- Carries a drone's rotor motor on two clamps round the arm tube.
- Datum: the motor's axis on the plate's upper face; x along the arm, mm.
- Motor, above: foot 56 across, four M4 threads on a 46 circle at 45 degrees, screwed from below. From 9 up, its body spreads to 110 across and hides the plate.
- A turning screw head, 9.5 across, dips 0.75 below the datum face at the centre; a 19 mm retainer turns 2 above it.
- Clamps, below: each 8 along x and 64 wide, at x ±34. Their M4 bolts come up from below at (±34, ±26).
- Tube top: 11 below the datum face.
- Loads: 107 N upward and 3.6 N m about the axis.
- Wet, vibrating; 160 a year.

The clamp bolts' nuts are hard to hold once the motor is on, since they sit 43 mm from the axis, in a 9 mm gap under a body of 55 mm radius. The plate therefore holds them captive: 5.4 mm holes at the four bolt positions take self-clinching lock nuts of hardened stainless steel, since 7075-T6 is too hard for common ones.

It is 2 mm 7075-T6 sheet, laser-cut, tumbled and anodised. Half the thrust, 53.5 N, acts 17.7 mm from the clamp bolts and gives 950 N mm. That moment holds between the motor screws. At the centre hole 42 mm of width remains, with a section modulus of 28 mm³, so the stress is 34 MPa.

The outline is 82 x 66 mm with 4 mm corners. It covers both clamps, leaves 4.3 mm of metal outside the nut holes, and stays within the motor's own circle. A 24 mm hole in the middle keeps the turning screw head clear. Four 4.5 mm holes take the motor's screws.

The part in CadQuery (millimetres):

```python
"""Motor plate. The origin is on the motor's axis in the lower face, 2 below the brief's datum."""

import cadquery as cq

CLEAR = {3: 3.4, 4: 4.5, 5: 5.5, 6: 6.6}  # clearance holes
CLINCH_HOLE = {3: 4.2, 4: 5.4}
CLAMP_BOLT = 26
POD_CLAMP = 34
PLATE_T = 2
MOTOR_PLATE = (82, 66)
MOTOR_PLATE_HOLE = 24
POD_BOLTS = [(x, y) for x in (POD_CLAMP, -POD_CLAMP) for y in (-CLAMP_BOLT, CLAMP_BOLT)]
MOTOR_PCD = 46


plate = (
    cq.Workplane("XY")
    .rect(*MOTOR_PLATE)
    .extrude(PLATE_T)
    .edges("|Z")
    .fillet(4)
)
holes = (
    cq.Workplane("XY")
    .circle(MOTOR_PLATE_HOLE / 2)
    .polarArray(MOTOR_PCD / 2, 45, 360, 4)
    .circle(CLEAR[4] / 2)
    .pushPoints(POD_BOLTS)
    .circle(CLINCH_HOLE[4] / 2)
    .extrude(PLATE_T)
)

result = plate.cut(holes)
```
